Each deck of a transfer switch is opened and shut by a shaft that swings 100° in two flanged 12 mm bushes, and 1,000 such shafts are needed a year. Along the axis from the middle between the bearing plates, the bush flanges face inward at ±18.5 mm and the left plate's outer face, past which a slide runs closely, is at -22.5; a crank arm 7.9 mm thick sits against the left flange with 0.2 mm of play and a 6.35 mm cam at 0, both with hexagon bores of 15.8 mm across flats, and a 6.35 mm drive disc starts at 23.2, with a 12 mm bore that has two flats 9 mm apart, facing corners of the hexagon. The arm brings up to 21 N m (1 kN at 20.8 mm), a spring presses the cam with up to 900 N, and forcing the handle against a padlock puts 18 N m on the disc.

Arm and cam must keep their angle to each other under 21 N m, and a hexagon does that without keys. I start from C45 hexagon bar, 17 mm across flats, and mill its flats to 15.875 ± 0.01 mm over the middle 36.6 mm. Bar drawn to the finished size won't do as it is: its tolerance, h11, lets it be 0.11 mm under, and then arm and cam would sit 0.07 mm loose. Both parts, with bores of 15.835 mm, press onto the milled hexagon with 0.04 mm of interference.

The ends are turned to 12 mm for the bushes. The shoulders this leaves stand 0.2 mm from each flange, so the shaft locates itself endways without collars.

On the left the journal ends 0.2 mm inside the plate's outer face, because the slide passes there. On the right it runs through the plate and carries the disc.

Two flats, 9.04 mm apart and 6.35 mm long, drive the disc and set its angle. This is the weakest section in torsion. Counted as a 9 mm round bar, it sees 16 x 18,000 / (π x 9³) = 126 MPa, which C45 carries without heat treatment.

The part in CadQuery (millimetres):

```python
"""Crank shaft."""

import math
import cadquery as cq

INCH = 25.4
GA11 = 3.04
PLATE_1_4 = 6.35
POLE_PITCH = 65
LEFT_PLATE = -POLE_PITCH / 2
SLIDE_ROOM, CRANK_ROOM = 5.5, 39
MID_PLATE = LEFT_PLATE + GA11 + SLIDE_ROOM
RIGHT_PLATE = MID_PLATE + GA11 + CRANK_ROOM
CRANK_X = RIGHT_PLATE - CRANK_ROOM / 2
SHAFT_D, SHAFT_HEX, SHAFT_FLATS, TIGHT = 12, 5 / 8 * INCH, 9, 0.04
CRANK_HALF = CRANK_ROOM / 2 - 1.2
DISC_X = 21.8
CRANK_ENDS = (0.2 - CRANK_ROOM / 2 - GA11, DISC_X - CRANK_X + PLATE_1_4)


def make_crank_shaft():
    start, end = CRANK_ENDS
    shaft = (
        cq.Workplane("XY", origin=(0, 0, start))
        .circle(SHAFT_D / 2)
        .extrude(end - start)
        .faces("<Z or >Z")
        .edges()
        .chamfer(0.5)
    )
    hexagon = (
        cq.Workplane("XY")
        .polygon(6, SHAFT_HEX / math.cos(math.radians(30)))
        .extrude(CRANK_HALF, both=True)
    )
    flats = (
        cq.Workplane("XY", origin=(0, 0, end - PLATE_1_4))
        .rect(20, 20)
        .rect(SHAFT_FLATS + TIGHT, 16)
        .extrude(PLATE_1_4)
    )
    return shaft.union(hexagon).cut(flats)


result = make_crank_shaft()
```
